We need something to catch drips from a hand valve and a pulse damper inside a chromatograph, and pass them to a drain. A burst fitting can give 150 mL/min of water or acetonitrile.

It lies on a flat sheet deck. Datum: the damper's axis, x to the right, y to the rear. The damper is 44 mm across, stands over the part and is screwed from below by two M4 screws at y = ±13. The valve drips at x = 7, between y = -110 and -87; its underside is 9 mm above the deck. A 6.4 mm drain tube from above passes down at (-14, -81). The deck has a 14 mm hole at (-14, -98) for our drain barb, M8x1 with 4 mm of thread and a 4 mm bore.

Keep within x = -31 to 32 and behind y = -120. 250 a year.

HDPE withstands both solvents and cuts quickly, so the tray is routed from plate; 250 a year don't pay for a mould.

It measures 60 x 153 mm and is 8 high, which leaves 1 mm under the valve. The floor is 4 mm thick because the barb's thread needs that much, and 4 mm of rim remains. At 2.5 mL/s the barb's bore runs at 0.2 m/s, which takes about 2 mm of head, or 3 with the entry loss, so the rim holds.

Screws and tube would be leaks through the floor. They pass through islands as high as the rim: one of 36 mm for the damper, one of 13 for the tube. The damper overhangs its island by 4 mm all round, so its drips land inside, and its screws clamp the tray. The floor is level, so a film stays behind after a leak.

CAD program (CadQuery, mm):

```python
"""Valve tray."""

import cadquery as cq

CLEAR = {2.9: 3.4, 3: 3.4, 4: 4.5, 5: 5.5, 6: 6.6}
DRAIN_THREAD = 8
DRAIN_STUD = 4
DAMPER_AT = (-144, 215)
DAMPER_PITCH = 26
LEAK_WALL, LEAK_CORNER = 3, 3.2
VALVE_TRAY, VALVE_TRAY_Y, VALVE_TRAY_DRAIN, DAMPER_ISLAND = (60, 153, 8), 173.5, (-158, 117), 36
STANDPIPE = (-158, 134)
STANDPIPE_D = 13


def pad(width, length, z0, z1, radius, centre):
    """A rectangle with round corners, extruded along z."""
    return (
        cq.Workplane("XY", origin=(*centre, z0))
        .rect(width, length)
        .extrude(z1 - z0)
        .edges("|Z")
        .fillet(radius)
    )


def rods(d, spots, length):
    return cq.Workplane("XY").pushPoints(spots).circle(d / 2).extrude(length)


def make_valve_tray():
    """The damper's screws and the drain tube from above pass through islands as high as the rim.

    The damper's axis, the brief's datum, stands here at x = -144, y = 215; z = 0 is the top of the deck.
    """
    (width, length, height), centre = VALVE_TRAY, (DAMPER_AT[0], VALVE_TRAY_Y)
    x, y = DAMPER_AT
    screws = [(x, y - DAMPER_PITCH / 2), (x, y + DAMPER_PITCH / 2)]
    return (
        pad(width, length, 0, height, LEAK_CORNER + LEAK_WALL, centre)
        .cut(pad(width - 2 * LEAK_WALL, length - 2 * LEAK_WALL, DRAIN_STUD, height, LEAK_CORNER, centre))
        .union(rods(DAMPER_ISLAND, [DAMPER_AT], height))
        .union(rods(STANDPIPE_D, [STANDPIPE], height))
        .cut(rods(CLEAR[4], screws, height))
        .cut(rods(CLEAR[6], [STANDPIPE], height))
        .cut(rods(DRAIN_THREAD, [VALVE_TRAY_DRAIN], DRAIN_STUD))
    )


result = make_valve_tray()
```
